At the tool of a harvesting robot a corrugated hose with the cables ends beside an upright aluminium bar, 30 mm square. Hold the hose's end there, parallel to the bar. From the bar's centreline the hose's axis lies 27 mm to the right and 68 mm toward the viewer. The hose is 36 mm across its ribs, which repeat every 8 mm, and 32 mm across between them. The bar has a single M5 thread, 12 mm deep, in the face toward the viewer, 9 mm left of the centreline. As the wrist turns, the hose tugs in any direction with about 50 N. It works outdoors among wet leaves, and 20 are made a year.

With one thread in the bar, the clamp would twist round its screw: 50 N at 36 mm from the screw is 1.8 N m. So a lip, 6 mm thick, reaches 12 mm round the bar's corner with 0.2 mm of play. Over the clamp's height of 32 mm it stops the twist.

The rest is a block that bridges the gap from bar to hose. The M5 screw runs through it for 70 mm, with its head sunk 7 mm. The hose sits in a 37 mm bore. Half-way down, a ridge narrows it to 34 mm and snaps between two ribs, so a tug along the hose is taken without a strap or a second screw. The height spans four ribs, which keeps the hose straight.

At 20 a year I print it in PA12 powder. The block is a closed ring and hardly gives, so it is the thin-walled hose that yields as its ribs pass the ridge. Wet leaves do not harm the nylon.

The model, in build123d:

```python
"""Conduit clamp. A lip round the corner of the bar (HANGER) keeps it from turning on its one screw.
The bar's centreline is at x = -45, y = 0 and the screw at z = -163; +x is to the right, -y toward the viewer, +z up."""

import math
from build123d import *

CLEAR = {2.5: 2.9, 3: 3.4, 4: 4.5, 5: 5.5, 6: 6.6, 8: 9, 10: 11}
CONDUIT_D = 36
HANGER_X, HANGER, CLAMP_Z = -45, (30, 30, 72), -163
X, Y, Z = Vector(1, 0, 0), Vector(0, 1, 0), Vector(0, 0, 1)


def at(point, z=Z, x=None):
    """A place at a point, with its z axis along a direction."""
    return Location(Plane(point, x_dir=x, z_dir=z))


def outline(points, plane=Plane.XY):
    """A polygon; a third number rounds that corner."""
    corners = []
    for before, p, after in zip(points[-1:] + points[:-1], points, points[1:] + points[:1]):
        here = Vector(p[:2])
        a, b = ((Vector(q[:2]) - here).normalized() for q in (before, after))
        half = math.radians(a.get_angle(b)) / 2
        corners.append([here + a * (p[2] / math.tan(half)), here + (a + b).normalized() * (p[2] / math.sin(half) - p[2]), here + b * (p[2] / math.tan(half))] if len(p) > 2 else [here])
    edges = []
    for corner, following in zip(corners, corners[1:] + corners[:1]):
        edges += [Edge.make_three_point_arc(*corner)] if len(corner) > 1 else []
        edges.append(Edge.make_line(corner[-1], following[0]))
    return plane * Face(Wire(edges))


def half_section(points):
    """Half the section of a round piece as (radius, z); a third number chamfers that corner."""
    corners = []
    for before, p, after in zip(points[-1:] + points[:-1], points, points[1:] + points[:1]):
        here = Vector(p[:2])
        corners += [here + (Vector(q[:2]) - here).normalized() * p[2] for q in (before, after)] if len(p) > 2 else [here]
    return outline([(c.X, c.Y) for c in corners], Plane.XZ)


def across(points, y):
    """Places on a plane y = const at (x, z), looking away from y = 0."""
    return [at((x, y, z), Y * math.copysign(1, y), X) for x, z in points]


def conduit_grip(mouth, length):
    """A bore with a ridge half-way, which snaps between two of the conduit's ribs."""
    r, half = CONDUIT_D / 2 + 0.5, length / 2
    revolve(mouth * half_section([(0, 0), (r, 0), (r, 2 - half), (r - 1.5, 0.5 - half), (r - 1.5, -0.5 - half), (r, -2 - half), (r, -length), (0, -length)]), Axis(mouth), mode=Mode.SUBTRACT)


CONDUIT_END, CLAMP_SCREWS = (-18, -68), [(HANGER_X - 9, CLAMP_Z)]

(x, y), corner = CONDUIT_END, HANGER_X + HANGER[0] / 2 + 0.2
with BuildPart() as clamp:
    edge = [(HANGER_X - 17, -HANGER[1] / 2), (HANGER_X - 17, y - 24, 4), (x + 40, y - 24, 16), (x + 40, y + 24, 10), (x + 10, y + 24, 6), (corner + 6, -HANGER[1] / 2 - 6, 6), (corner + 6, -3, 2), (corner, -3), (corner, -HANGER[1] / 2)]
    extrude(outline(edge, Plane.XY.offset(CLAMP_Z)), amount=16, both=True)
    conduit_grip(Pos(x, y, CLAMP_Z + 16), 32)
    with Locations(*across(CLAMP_SCREWS, y - 24)):
        CounterBoreHole(CLEAR[5] / 2, 4.8, 7)

result = clamp.part
```
